A shaking mixer heats and cools a laboratory plate through this block, which also carries the mount; 3,000 a year, from 15 °C below ambient to 100 °C. Taking the plate's centre and the mixer's flat platform as datum, the block must fit a plate skirt of 124.8 x 82.5 mm inside and stand at least 3.5 mm above a housing floor whose faces lie at 4 and 6 mm, straddle the platform with a 109 mm gap, and hook under its rear edge, which starts at y 40.7 mm and is undercut at 60° for 3 mm. It holds two latch pins with 10 mm sleeves, 11 mm long, at x ±36, y -47 mm, lower ends at -7.3 mm, a 3 x 24 mm lever axle at y -45, height -2.45 mm, the rear leg of the lever's return spring, 0.8 mm wire that presses up at x -3.6, y -35.2, height 1.2 mm, a seal 3 mm wide and 2 mm thick round its top, a 2 x 10 mm temperature probe, and housing screws at x ±61.5, y ±19 mm with seats at -0.5 mm, while the pins thrust forward with 125 N and shaking pulls 66 N.

Heat flow and a flat contact face call for solid aluminium. I mill 6061-T6 from 20 mm bar and anodise it; a casting would still need both thermal faces machined.

The top is 108 x 72 mm, 8.4 mm clear of the skirt at each end and 5.2 mm at front and rear, and 10 mm above the platform, so it stands 4 mm proud of the housing floor. A flange 3 mm wider all round carries the seal.

Two rear feet have 60° inclines, which turn the forward thrust partly downward. Four chamfered guides straddle the platform and double as the housing's screw seats. Each latch sleeve is pressed in from above onto a 1 mm shoulder, because the latch pulls it down. The axle lies in an open 3.1 mm groove under two cheeks, so the lever can be fitted last; threaded holes beside its ends take the retaining screws. The probe's 2.1 mm bore runs 18 mm in from the right end.

CAD program (CadQuery, mm):

```python
"""Core. z = 0 is the housing's lower edge; the mixer's platform lies at z = 15 (CORE_Z)."""

from math import radians, tan
import cadquery as cq

WALL = 2
FLOOR_Z = 21
UNDER_Z = FLOOR_Z - WALL
BOSS_X = 61.5
BOSS_Y = 19
LUG_Z, SEAT_Z, CORE_Z, FLANGE_Z, TOP_Z = 11, 14.5, 15, UNDER_Z - 0.3, 25
TOP_X, TOP_Y, TOP_R, TOP_EDGE = 54, 36, 6, 0.5
GASKET_W = 3
FLANGE_X, FLANGE_Y, FLANGE_R = TOP_X + GASKET_W, TOP_Y + GASKET_W, TOP_R + GASKET_W
INSIDE_R, OUTSIDE_R = 3.2, 1.5
GUIDE_X, LUG_X, LUG_W, LUG_LEAD = 54.5, 66, 9, 1
FOOT_X, FOOT_W, FOOT_REAR, FOOT_LAND, FOOT_ANGLE = 35, 14, 46, 1, 60
FOOT_UNDERCUT = (CORE_Z - LUG_Z - FOOT_LAND) / tan(radians(FOOT_ANGLE))
BAY_X, CHEEK_X, CHEEK_Y, GROOVE = 7.5, 17.5, -50, 3.1
PIN_X, PIN_Y, PIN_BORE, PIN_CLEAR, PIN_LUG_W, PIN_LUG_R, PIN_LUG_Z = 36, -47, 10, 8, 15, 7, 6.7
M3 = 3
CLEAR_D = 3.4
PROBE_BORE = 2.1
PROBE_DEPTH = 18
PROBE_Z = (CORE_Z + FLANGE_Z) / 2
SLEEVE_L = 11
AXLE_Y = -45
AXLE_L = 24
KEEPER_X = (AXLE_L + M3) / 2 + 0.2
COIL_PITCH = 0.9
COILS = 8
REAR_LEG = 10
SPRING_X, SPRING_SEAT_W, SPRING_SEAT_DEPTH, SPRING_SEAT_Y = -COILS * COIL_PITCH / 2, 3, 1.2, AXLE_Y + REAR_LEG - 0.2
BOSSES = [(sx * BOSS_X, sy * BOSS_Y) for sx in (-1, 1) for sy in (-1, 1)]
PINS = [(x, PIN_Y) for x in (-PIN_X, PIN_X)]
KEEPERS = [(x, AXLE_Y) for x in (-KEEPER_X, KEEPER_X)]


def level(z):
    return cq.Workplane("XY", origin=(0, 0, z))


def both_sides(corners):
    """The right half of an outline, and its mirror image."""
    return corners + [(-x, y) for x, y in reversed(corners)]


def core_flange():
    """The core's flange, with the axle's cheeks, the pins' lugs and the feet."""
    def lug(x0, x1, root, tip):
        return [(x0, root), (x0, tip), (x1, tip), (x1, root)]

    cheek = lug(BAY_X, CHEEK_X, -FLANGE_Y, CHEEK_Y)
    pin = lug(PIN_X - PIN_LUG_W / 2, PIN_X + PIN_LUG_W / 2, -FLANGE_Y, PIN_Y - PIN_LUG_W / 2)
    foot = lug(FOOT_X + FOOT_W / 2, FOOT_X - FOOT_W / 2, FLANGE_Y, FOOT_REAR)
    outline = both_sides(cheek + pin + [(FLANGE_X, -FLANGE_Y), (FLANGE_X, FLANGE_Y)] + foot)
    return (
        level(CORE_Z)
        .polyline(outline)
        .close()
        .extrude(FLANGE_Z - CORE_Z)
        # Roots of the lugs
        .edges("|Z")
        .filter(lambda e: abs(abs(e.Center().y) - FLANGE_Y) < 0.01 and abs(e.Center().x) < FLANGE_X - 1)
        .fillet(INSIDE_R)
        # Corners of the flange
        .edges("|Z and (>X or <X)")
        .fillet(FLANGE_R)
        # Tips of the pins' lugs
        .edges("|Z and <Y")
        .fillet(PIN_LUG_R)
        # Tips of the cheeks and the feet
        .edges("|Z")
        .filter(lambda e: min(abs(e.Center().y - CHEEK_Y), abs(e.Center().y - FOOT_REAR)) < 0.01)
        .fillet(OUTSIDE_R)
    )


def pair(x0, x1, y0, y1, z=LUG_Z, r=OUTSIDE_R):
    """Two lugs, left and right, that hang below the contact face down to z."""
    x, y = (x0 + x1) / 2, (y0 + y1) / 2
    return (
        level(z)
        .pushPoints([(-x, y), (x, y)])
        .rect(x1 - x0, y1 - y0)
        .extrude(CORE_Z - z)
        .edges("|Z")
        .fillet(r)
    )


# Four guides straddle the mixer's platform and take the shaking load sideways; the shell's bosses sit on them
guides = (
    level(LUG_Z)
    .rarray(GUIDE_X + LUG_X, 2 * BOSS_Y, 2, 2)
    .rect(LUG_X - GUIDE_X, LUG_W)
    .extrude(CORE_Z - LUG_Z)
    .edges("|Z")
    .fillet(OUTSIDE_R)
    .faces("<Z")
    .edges()
    .chamfer(LUG_LEAD)
)
seats = (
    level(SEAT_Z)
    .pushPoints([(-2 * FLANGE_X, 0), (2 * FLANGE_X, 0)])
    .rect(2 * FLANGE_X, 2 * FLANGE_Y)
    .extrude(CORE_Z - SEAT_Z)
)
guides = guides.cut(seats)

cheeks = pair(BAY_X, CHEEK_X, CHEEK_Y, -FLANGE_Y)
feet = pair(FOOT_X - FOOT_W / 2, FOOT_X + FOOT_W / 2, FLANGE_Y, FOOT_REAR)
pins = pair(
    PIN_X - PIN_LUG_W / 2, PIN_X + PIN_LUG_W / 2, PIN_Y - PIN_LUG_W / 2, PIN_Y + PIN_LUG_W / 2, PIN_LUG_Z, PIN_LUG_R
)

# The top stands inside the SBS plate's skirt, under the wells
top = (
    level(FLANGE_Z)
    .rect(2 * TOP_X, 2 * TOP_Y)
    .extrude(TOP_Z - FLANGE_Z)
    .edges("|Z")
    .fillet(TOP_R)
    .faces(">Z")
    .edges()
    .chamfer(TOP_EDGE)
)
core = core_flange().union(guides).union(cheeks).union(feet).union(pins).union(top)

# The feet are wedges for the mixer's undercut
undercut = (
    cq.Workplane("YZ")
    .polyline([(FLANGE_Y, LUG_Z + FOOT_LAND), (FLANGE_Y + FOOT_UNDERCUT, CORE_Z), (FLANGE_Y, CORE_Z)])
    .close()
    .extrude(FLANGE_X, both=True)
)
core = core.cut(undercut)

# The axle's groove, and the seat of the spring's leg
groove = level(LUG_Z).center(0, AXLE_Y).rect(2 * CHEEK_X, GROOVE).extrude(GROOVE)
spring_seat = (
    level(CORE_Z)
    .center(SPRING_X, -FLANGE_Y)
    .slot2D(2 * (FLANGE_Y + SPRING_SEAT_Y) + SPRING_SEAT_W, SPRING_SEAT_W, 90)
    .extrude(SPRING_SEAT_DEPTH)
)
core = core.cut(groove).cut(spring_seat)

# The latch pulls each sleeve down onto a shoulder; the shell's floor lies over it
core = core.copyWorkplane(level(FLANGE_Z)).pushPoints(PINS).cboreHole(PIN_CLEAR, PIN_BORE, SLEEVE_L)
for places, d in ((BOSSES, CLEAR_D), (KEEPERS, M3)):
    core = core.copyWorkplane(level(FLANGE_Z)).pushPoints(places).hole(d)

probe = (
    cq.Workplane("XZ", origin=(FLANGE_X, 0, PROBE_Z))
    .polyline([(0, 0), (0, PROBE_BORE / 2), (-PROBE_DEPTH, PROBE_BORE / 2), (-PROBE_DEPTH - 0.3 * PROBE_BORE, 0)])
    .close()
    .revolve(360, (0, 0, 0), (1, 0, 0))
)
result = core.cut(probe)
```
